A vacuumed roller hood on an indoor cleaning robot leaks air under its two end plates. Design the piece that closes one end down to the floor. Datum: the middle fixing, with x along the hood and z up.

- Lies against the end plate's flat inner face; the plate's lower edge is at z = −6 and the floor at z = −26.
- Three M4 screws at x = −40, 0 and 40, through a clamping strip 100 long and 12 high, centred on them.
- Front and rear flaps hang at x = −56 and +56.
- The hood's front and rear walls have inner faces at x = ±54 and come down to z = 2.
- Must give way to grit and floor joints, and must not carry the hood's weight.
- Meets dust and constant rubbing.
- 600 a year.

The gap under the plate is 20 mm, and whatever fills it must bend over grit and spring back. A flat strip of 2 mm EPDM does that, and a steel-rule die cuts outline and holes in one stroke.

The lower edge stops 1 mm above the floor. It throttles the air without bearing weight or wearing on every metre. Below the plate 19 mm hang free to flex.

The lower part is 111 mm wide, leaving 0.5 mm to each flap, so the corners are nearly shut. That width would run into the hood's walls higher up. At z = −2, which is 4 mm below those walls, the outline steps in to 100 mm, the length of the clamping strip. The top edge also ends level with the strip.

Three 4.5 mm holes take the screws. The shape is symmetrical, so the same piece fits either end.

The model, in CadQuery:

```python
"""Side skirt. Closes an end of the hood to the floor, from the front flap to the rear flap; its origin is at the middle screw.

Drawn lying flat: the brief's z is y here, and z runs through the thickness, away from the end plate.
"""

import cadquery as cq

CLEAR = {3: 3.4, 4: 4.5, 5: 5.5, 6: 6.6, 8: 9, 10: 11}  # ISO 273 clearance holes
GAP = 0.5
HOOD_FRONT = 16
HOOD_REAR = 128
HOOD_LOW = 28
SKIRT_T = 2
STRIP_H = 12
FLAP_Z = 1
SIDE_SCREW_Z = 26
SIDE_STRIP_L = 100
SIDE_HOLES = [(x, 0) for x in (-40, 0, 40)]


half, low, step = (HOOD_REAR - HOOD_FRONT) / 2 - GAP, FLAP_Z - SIDE_SCREW_Z, HOOD_LOW - SIDE_SCREW_Z - 4
right = [(half, low), (half, step), (SIDE_STRIP_L / 2, step), (SIDE_STRIP_L / 2, STRIP_H / 2)]
skirt = (
    cq.Workplane("XY")
    .polyline([*right, *((-x, y) for x, y in right[::-1])])
    .close()
    .extrude(SKIRT_T)
    .edges("|Z")
    .fillet(1)
    .faces(">Z")
    .workplane(origin=(0, 0, 0))
    .pushPoints(SIDE_HOLES)
    .hole(CLEAR[4])
)

result = skirt
```
